Wanted: a propeller blade for the rotors of a 100 g toy quadcopter that turn anticlockwise, seen from above. Two go on each rotor, four on each aircraft, 800,000 a year.

The blade swings freely on an upright post, so that it folds away and gives when it hits a hand or a wall. Take the post's axis as datum, in mm:

- Post: 3.0 diameter, between two plates 2.5 apart.
- Plates: 7.4 wide, with round ends that reach 3.5 beyond the post. The blade folds 95° each way past them.
- Snap hook between the plates: 3.65 from the post, toward the rotor axis.
- Rotor axis: 7 from the post. The propeller is 110 across.
- The gear housing's top lies 4.95 below the middle of the gap.

Each rotor hovers at about 6,200 rpm with 25 g of lift and reaches 7,700 rpm with 39 g. Users will bend blades in crashes and change them at home. The two clockwise rotors have the same posts and take mirror-image blades.

Polypropylene bends in a crash where a stiffer plastic would crack, and it moulds cleanly at 1 mm. The blade runs 48 mm from its post, which gives the 110 mm propeller.

The eye is 2.3 mm thick with a 3.2 mm bore, so it keeps 0.2 mm of play both ways and swings freely. A blade of about 0.48 g, with its centre some 26 mm from the rotor axis, pulls about 8 N at 7,700 rpm. The eye's section beside the bore is about 7.7 mm², so that is only about 1 MPa.

The chord is about 13 mm near the root and 7.6 at the tip. The pitch falls from about 21° to 12° outward, because the tip moves faster and needs less angle. The sections are cambered and thin from 1.1 to about 0.85 mm. The leading edge is the higher one and faces the anticlockwise way. The lift itself is to be tested.

Without a mark, nothing would tell the blade from the clockwise one, which fits the same post. On the wrong rotor it pushes down, and the aircraft tips over at take-off. So the blade has a raised "A", 3 mm high and 0.2 mm proud, on its upper face 14 mm from the post, well clear of the plates. The letter's walls stand upright, the way the mould opens; square to the sloping face, they would be undercut. The clockwise blade's designer is asked for a "B" of the same size in the same place, and the user's leaflet has to show which rotors take which, letter up.

The model, in build123d:

```python
"""Blade CCW."""

import functools
import math
from build123d import *

DRAFT = 1.0
PLAY = 0.2
BLADE_PIVOT = 7
BLADE_POST = 3
EYE_T = 2.3
EYE_D = 6.6
EYE_L = 9
EYE_EDGE = 0.6
PROP_R = 55
BLADE_ROWS = [(2, 7.4, 17, 0.4, 1.1, 0.35), (14, 7.6, 21, 0.6, 1.1, 0.3), (26, 6.6, 20, 0.6, 1.0, 0.25), (38, 5.6, 16, 0.5, 0.9, 0.1),
              (50, 4.6, 11, 0.35, 0.85, -0.35)]
BLADE_PLAN = [(4.1, -3.6), (11.5, -6.7, 5), (PROP_R - BLADE_PIVOT, -3.8, 1.2), (PROP_R - BLADE_PIVOT, 3.8, 1.2), (10, 6.6, 20), (4.1, 5.8, 2.5)]
# The letter "A" marks the anticlockwise blade: its two legs, and its bar
MARK = [[(-1.4, -1.5), (-0.95, -1.5), (0, 0.94), (0.95, -1.5), (1.4, -1.5), (0.22, 1.5), (-0.22, 1.5)],
        [(-0.75, -0.65), (0.75, -0.65), (0.75, -0.2), (-0.75, -0.2)]]
MARK_H = 0.2


def lean(height, draft=DRAFT):
    return abs(height) * math.tan(math.radians(draft))


def outline(points, inset=0.0):
    """A face from corners (x, y) or (x, y, radius), moved inward by inset."""
    if sum(p[0] * q[1] - q[0] * p[1] for p, q in zip(points, [*points[1:], points[0]])) < 0:
        points = points[::-1]
    spots, corners = [Vector(*p[:2]) for p in points], []
    for before, here, after in zip([spots[-1], *spots], spots, [*spots[1:], spots[0]]):
        a, b = (Vector(0, 0, 1).cross(way.normalized()) for way in (here - before, after - here))
        corners.append((here + (a + b) * (inset / (1 + a.dot(b))), math.copysign(1, a.cross(b).Z)))
    face = Face(Wire.make_polygon([c for c, _ in corners]))
    for point, (corner, convex) in zip(points, corners):
        if len(point) > 2:
            face = face.fillet_2d(max(point[2] - inset * convex, 0.15), [face.vertices().sort_by_distance(corner)[0]])
    return face


def slab(points, z0, z1, draft=0.0, inset=0.0, mode=Mode.ADD, on=Plane.XY):
    """Extrudes an outline from z0 to z1; its walls lean in by the draft."""
    start = on.offset(z0) * outline(points, inset)
    if draft:
        return loft([start, on.offset(z1) * outline(points, inset + lean(z1 - z0, draft))], ruled=True, mode=mode)
    return extrude(start, abs(z1 - z0), dir=on.z_dir * math.copysign(1, z1 - z0), mode=mode)


def post(at, z0, z1, d, draft=DRAFT, mode=Mode.ADD, on=Plane.XY):
    """A round boss or bore with its root at z0 and the diameter d at z1."""
    place = Plane(on.from_local_coords((*at, z0)), on.x_dir, on.z_dir * math.copysign(1, z1 - z0))
    height = abs(z1 - z0)
    add(Solid.make_cone(d / 2 + lean(height, draft), d / 2, height, place) if draft else Solid.make_cylinder(d / 2, height, place), mode=mode)


def hole(at, z0, z1, d, on=Plane.XY):
    post(at, z0, z1, d, 0, Mode.SUBTRACT, on)


def camber_line(row, lift=0.0):
    """Trailing edge, crown and leading edge of a blade section."""
    x, half, pitch, camber, _, droop = row
    rise = half * math.tan(math.radians(pitch))
    return [(x, -half, lift / 2 - rise - camber - droop), (x, 0, lift - droop), (x, half, lift / 2 + rise - camber - droop)]


@functools.cache
def blade():
    sections = []
    for row in BLADE_ROWS:
        upper, lower = camber_line(row, row[4] / 2), camber_line(row, -row[4] / 2)
        sections.append(Face(Wire([Edge.make_three_point_arc(*upper), Edge.make_line(upper[2], lower[2]), Edge.make_three_point_arc(*lower[::-1]),
                                   Edge.make_line(lower[0], upper[0])])))
    with BuildPart() as eye:
        with BuildSketch(Plane.XY.offset(-EYE_T / 2)), Locations(((EYE_L - EYE_D / 2) / 2, 0)):
            SlotOverall(EYE_L + EYE_D / 2, EYE_D)
        extrude(amount=EYE_T)
        fillet(eye.edges().group_by(Axis.Z)[-1], EYE_EDGE)
    with BuildPart() as part:
        loft(sections)
        slab(BLADE_PLAN, -6, 6, mode=Mode.INTERSECT)
        add(eye.part)
        hole((0, 0), -EYE_T, EYE_T, BLADE_POST + PLAY)
    return part.part


part = blade()
way = 1

with BuildPart() as piece:
    add(part)
    if way < 0:
        mirror(about=Plane.XZ, mode=Mode.REPLACE)
    # The mark lies along the upper face, its top toward the leading edge; its walls stand upright, the way the mould opens
    row = BLADE_ROWS[1]
    x, y, crown = camber_line(row, row[4] / 2)[1]
    slope = math.radians(row[2])
    for stroke in MARK:
        loft([Plane(origin=(x, y, crown + rise), x_dir=(1, 0, 0), z_dir=(0, -math.sin(slope), math.cos(slope))) * outline(stroke)
              for rise in (-0.3, MARK_H)], ruled=True)

result = piece.part
```
